- A cross pin through a boom's knee, on which two lift cylinders push, one at each end.
- Datum: the boom's middle plane. The boom holds the pin in a 70 mm bore out to 194 mm on each side.
- Each cylinder's eye is 80 mm wide, centred at 235 mm, with a bush for a 70 mm pin. It swings about 8 degrees on the pin and is greased through the eye.
- Outside each eye lies a retaining collar, 30 mm thick, from 276 mm, held by an M12 cross bolt.
- The pin must not turn in the boom. An M20 screw with a 15 mm dog point enters each side square to the cylinders' push, 179 mm from the middle.
- Load: 200 kN at each end.
- Dusty, outdoors; 40 a year.

Each end is a cantilever. The eye's centre is 41 mm beyond the boom's bore, so 200 kN gives 8.2 kNm. On a 69.8 mm pin that is 245 MPa. I therefore use 42CrMo4 rather than mild steel, induction-hardened and ground where the bushes run.

The pin is 0.2 mm under 70 for running play. At 622 mm long it stands 5 mm proud of each collar, and 13 mm cross holes at 291 mm take the collar bolts, outside the loaded length.

Two keyways, 15.2 x 30 mm with their floor 28 mm from the axis, receive the dog points. They lie on the side where this bending causes hardly any stress, so they cost little strength.

Grease comes through the eyes, so the pin needs no drilling along its length. It is turned, milled for the keyways, cross-drilled, hardened and ground.

CAD program (CadQuery, mm):

```python
"""Knee pin. Its keyways lie on the side where bending does not strain it."""

import cadquery as cq

EYE_PIN = 70
PIN_PLAY = 0.2
SIDE_PLAY = 1
EYE_W = 80
LUG_Y = EYE_W / 2 + SIDE_PLAY
COLLAR_T = 30
CROSS_HOLE = 13
PIN_PROUD = 5
LIFT_Y = 235
KNEE_WEB_T = 12
BOOM_WEB_Y = 130
KNEE_TIP_L = 30
DOG_D = 15
DOG_L = 10
KEYWAY_L = 30
KEYWAY_R = 6
KEYWAY_FLOOR = 28

KNEE_BOSS_Y = BOOM_WEB_Y + KNEE_WEB_T
KNEE_BOSS_L = LIFT_Y - LUG_Y - KNEE_BOSS_Y
KEYWAY_Z, KEYWAY_W = KNEE_BOSS_Y + KNEE_BOSS_L - KNEE_TIP_L / 2, DOG_D + 0.2
KNEE_PIN_HALF = LIFT_Y + LUG_Y + COLLAR_T + PIN_PROUD


def pin(d, low, high, cross=()):
    """A ground pin, with cross holes at the heights listed."""
    part = (
        cq.Workplane("XY", origin=(0, 0, low))
        .circle((d - PIN_PLAY) / 2)
        .extrude(high - low)
        .faces("<Z or >Z")
        .edges()
        .chamfer(3)
    )
    holes = (
        cq.Workplane("YZ")
        .pushPoints([(0, z) for z in cross])
        .circle(CROSS_HOLE / 2)
        .extrude(d, both=True)
    )
    return part.cut(holes)


# heights of the bolt holes
PIN_HOLES = [way * (LIFT_Y + LUG_Y + COLLAR_T / 2) for way in (-1, 1)]

keyways = (
    cq.Workplane("YZ", origin=(KEYWAY_FLOOR, 0, 0))
    .pushPoints([(0, -KEYWAY_Z), (0, KEYWAY_Z)])
    .rect(KEYWAY_W, KEYWAY_L)
    .extrude(DOG_L)
    .edges("|X")
    .fillet(KEYWAY_R)
)

result = pin(EYE_PIN, -KNEE_PIN_HALF, KNEE_PIN_HALF, cross=PIN_HOLES).cut(keyways)
```
